A vacuum valve's body is baked at 150 °C while its electric actuator stays on, bolted to it. This part stands between them and keeps heat out of the actuator.

- Mates with a steel flange on one side and an aluminium housing's foot on the other, both 64 x 96 mm.
- Temperature: the housing must stay below 60 °C. It sheds about 1 W/K to a room at 22 °C, and other paths already bring in about 0.26 W/K.
- From the centre: a moving bellows of 50 mm diameter passes through. Two M8 screws pass at (0, ±40) mm. Four screw heads, 10 mm wide and 6 mm high, stand on the flange at (±20, ±40).
- Two 4 mm dowels at (20, 25) and (-20, -25) stand 18 mm out of the flange, and line up the housing by holes 8 mm deep.
- Load: 4.85 kN of compression from the drive, besides the screws' clamping.
- In air, in a cleanroom; 120 a year.

The plate must insulate, yet stay stiff under the drive's force at 150 °C. GPO-3, a glass-mat polyester laminate, does both in a grade rated for 155 °C. It conducts about 0.3 W/(m K), hundreds of times less than aluminium.

After its holes the plate has about 3,470 mm² left. At 12 mm thick it passes 0.3 x 0.00347 / 0.012 = 0.09 W/K. With the other 0.26 that makes 0.35 W/K, so the housing settles near (0.35 x 150 + 22) / 1.35 = 55 °C. This is an estimate, still to be tested. The drive's force adds only 4,850 / 3,470 = 1.4 MPa.

The dowels limit the thickness. At 12 mm they still enter the housing by 6 mm; below 10 mm they would strike the bottom of its holes. They pass the plate in 4.5 mm holes, so metal lines up with metal and the laminate locates nothing.

The middle is open to 52 mm, 1 mm clear of the bellows all round. Holes of 11 mm take the screw heads, so the plate lies flat.

It is milled from sheet, and needs no coating.

CAD program (build123d, mm):

```python
"""Heat break. Glass laminate between the baked body and the actuator."""

from build123d import *

SECTION = 64
FOOT_L = 96
FOOT_R = 4
FOOT_PITCH = (40, 80)
HEAT_BREAK_T, HEAD_WAY, HOUSING_SCREWS = 12, 11, [(0, 40), (0, -40)]
FOOT_DOWEL_D = 4
FOOT_DOWELS = [(20, 25), (-20, -25)]
GUIDE_D = 52
CLEAR = {2: 2.4, 3: 3.2, 4: 4.5, 5: 5.5, 6: 6.6, 8: 9}
DOWN = (Align.CENTER, Align.CENTER, Align.MAX)


def grid(pitch_x, pitch_y):
    return [(sx * pitch_x / 2, sy * pitch_y / 2) for sx in (1, -1) for sy in (1, -1)]


def drill(d, depth):
    Cylinder(d / 2, depth, align=DOWN, mode=Mode.SUBTRACT)


def slab(length, width, radius, z, height, at=((0, 0),), mode=Mode.ADD):
    """Extrudes rounded rectangles from the level z."""
    with BuildSketch(Plane.XY.offset(z)) as outline:
        with Locations(*at):
            RectangleRounded(length, width, radius)
    extrude(outline.sketch, height, mode=mode)


def foot_holes(thickness):
    """The housing's screws, and ways for the heads of the flange's screws, which stay tight when the housing comes off."""
    with Locations(*HOUSING_SCREWS):
        drill(CLEAR[8], thickness)
    with Locations(*grid(*FOOT_PITCH)):
        drill(HEAD_WAY, thickness)


with BuildPart() as plate:
    slab(SECTION, FOOT_L, FOOT_R, 0, HEAT_BREAK_T)
    with Locations((0, 0, HEAT_BREAK_T)):
        drill(GUIDE_D, HEAT_BREAK_T)
        foot_holes(HEAT_BREAK_T)
        with Locations(*FOOT_DOWELS):
            drill(CLEAR[FOOT_DOWEL_D], HEAT_BREAK_T)

result = plate.part
```
